This arm presses an idler pulley into a slack V-belt to start the drive. Take its pivot as datum, and the line from there to the pulley as its axis.

- **Pivot:** a bushed boss, 44 mm outside.
- **Pulley:** its axle has a 15 mm spigot, 205 mm out. Pulley and axle weigh 1.1 kg and sit 60 mm to one side of the arm.
- **Cable:** a 9.5 mm post 90 mm out, pulled with about 250 N.
- **Return spring:** a 9.5 mm post 36 mm beyond the pivot, on the other side.
- **Stop:** a fixed 9.5 mm pin, 52.4 mm out and 33.3 mm off the axis, on the side away from the belt.

The arm swings 7.5 degrees. The engine beside it shakes at up to 60 Hz, and the arm hangs free whenever the drive is off. We build 400 a year.

Strength hardly matters here. The cable's 250 N becomes 250 × 90/205 = 110 N at the pulley, which bends the deep plate by only a few MPa. Shaking decides the thickness, because 1.1 kg hangs on a free end.

In 12.7 mm S355, about 50 mm wide on average, the sideways stiffness is 3EI/L³ ≈ 620 N/mm. That puts the end near 100 Hz before the pulley's overhang is counted, against the engine's 60. Half the thickness has an eighth of the stiffness and lands near 40 Hz, which the engine runs through. The real figure needs a shaker test.

The outline tapers from a 32 mm radius at the pivot to 18 mm at both ends, so metal sits at the root and not at the tip. Its straight edge meets the stop pin squarely. The plate is laser cut with holes 0.3 mm over the boss, spigot and posts, which are welded in.

CAD program (CadQuery, mm):

```python
"""Clutch arm. The dead-man's lever pulls its pulley into the slack belt through the cable spring; the spring on its tail draws it back to its stop.

Drawn where it stands in the machine's side view, at rest on its stop: the pivot is at Y -450, Z 175, and the axis runs to the pulley at 84.5 degrees from +Y toward +Z. The plate's mid-plane is X 0.
"""

import cadquery as cq
from math import asin, atan2, cos, degrees, dist, radians, sin

T13 = 12.7


def polar(start, length, angle):
    return start[0] + length * cos(radians(angle)), start[1] + length * sin(radians(angle))


def bearing_to(a, b):
    return degrees(atan2(b[1] - a[1], b[0] - a[0]))


CLUTCH_PIVOT = (-450, 175)
CLUTCH_ANGLE = 84.5
CLUTCH_CABLE, SPRING_ARM, CLUTCH_PULLEY = [polar(CLUTCH_PIVOT, r, CLUTCH_ANGLE) for r in (90, -36, 205)]
STUD_D = 9.525
CLUTCH_ROOT = 32
CLUTCH_TIP = 18
BOSS_D = 44


def taut(*circles):
    """A closed line drawn anticlockwise round circles (a, b, radius)."""
    pairs = list(zip(circles, [*circles[1:], circles[0]]))
    ways = [bearing_to(p, q) - degrees(asin((q[2] - p[2]) / dist(p[:2], q[:2]))) for p, q in pairs]
    line = cq.Workplane("YZ").moveTo(*polar(circles[0], circles[0][2], ways[0] - 90))
    for (p, q), way, onward in zip(pairs, ways, [*ways[1:], ways[0]]):
        turn = (onward - way) % 360
        line = line.lineTo(*polar(q, q[2], way - 90)).threePointArc(
            polar(q, q[2], way - 90 + turn / 2), polar(q, q[2], onward - 90)
        )
    return line.close()


result = (
    taut((*CLUTCH_PIVOT, CLUTCH_ROOT), (*CLUTCH_PULLEY, CLUTCH_TIP), (*CLUTCH_PIVOT, CLUTCH_ROOT), (*SPRING_ARM, CLUTCH_TIP))
    .pushPoints([CLUTCH_PIVOT]).circle((BOSS_D + 0.3) / 2)
    .pushPoints([CLUTCH_PULLEY]).circle(15.3 / 2)
    .pushPoints([SPRING_ARM, CLUTCH_CABLE]).circle((STUD_D + 0.3) / 2)
    .extrude(T13 / 2, both=True)
)
```
